- Fixed axle on which one jaw of an air gripper swings through 20°.
- Measured down from the housing's upper flat: upper cheek 0 to 8.25 mm, jaw in the 10 mm slot below, lower cheek from 18.25 mm. The hole is 5 mm H7, narrows to 4.8 mm for its last 0.5 mm and ends on a step at 25 mm, with a 3 mm drift hole beyond.
- The jaw is 9.95 mm thick, with a 5 mm bore, greased.
- An M2.5 set screw comes in square to the axis, 3.25 mm below the flat. When flush outside, its tip is 2 mm from the axis.
- Worst load from the jaw: 500 N.
- It must not stand out of the flat, and a fitter should not be able to put it in wrongly.
- 1,600 a year.

The step sets the length: 25 mm brings the top flush with the flat. At 4.97 mm the pin slides into its holes by hand and gives the jaw 0.03 mm to turn with.

The set screw's tip stops 2 mm from the axis, so the pin has a groove 4 mm in diameter there. The groove is 3 mm wide for a 2.5 mm screw, so the pin still rests on its step. A second groove at the other end makes the pin symmetrical, and it can go in either way up. Both grooves lie outside the jaw, so the rubbing length is whole.

Load is mild: 500 N over 4.97 × 9.95 mm is 10 MPa, and shear on two sections is 13 MPa. Wear decides the material. 100Cr6 bar is chamfered 0.6 mm, to clear the narrow end of the hole, and grooved on the lathe, hardened to about 60 HRC and ground centreless.

The part in build123d (millimetres):

```python
"""Pivot pin. z runs up its axis from mid-length, 12.5 mm below the housing's upper flat."""

from build123d import *

RUNNING_PLAY = 0.03  # off the pin's diameter
BODY_L = 40
FLATS = 26.5
PIVOT_Z = 32
PIVOT_D = 5  # H7
PIN_L = 25  # the pin stands on a step in the lower cheek, flush with the upper flat
LOCK_Y = 10  # the set screw's axis, above the middle of the jaw's slot
LOCK_SCREW_L = 6  # set with threadlocker
PIN_EDGE = 0.6
PIN_Y = (FLATS - PIN_L) / 2
PIN_GROOVE_W = 3  # one at each end, so that the pin goes in either way up
PIN_GROOVE_Z = LOCK_Y - PIN_Y
PIN_GROOVE_D = 2 * (BODY_L - LOCK_SCREW_L - PIVOT_Z)

with BuildPart() as pin:
    Cylinder((PIVOT_D - RUNNING_PLAY) / 2, PIN_L)
    chamfer(pin.edges().filter_by(GeomType.CIRCLE), PIN_EDGE)
    with BuildSketch(*[Plane.XY.offset(side * PIN_GROOVE_Z) for side in (-1, 1)]):  # grooves for the set screw
        Circle(PIVOT_D)
        Circle(PIN_GROOVE_D / 2, mode=Mode.SUBTRACT)
    extrude(amount=PIN_GROOVE_W / 2, both=True, mode=Mode.SUBTRACT)

result = pin.part
```
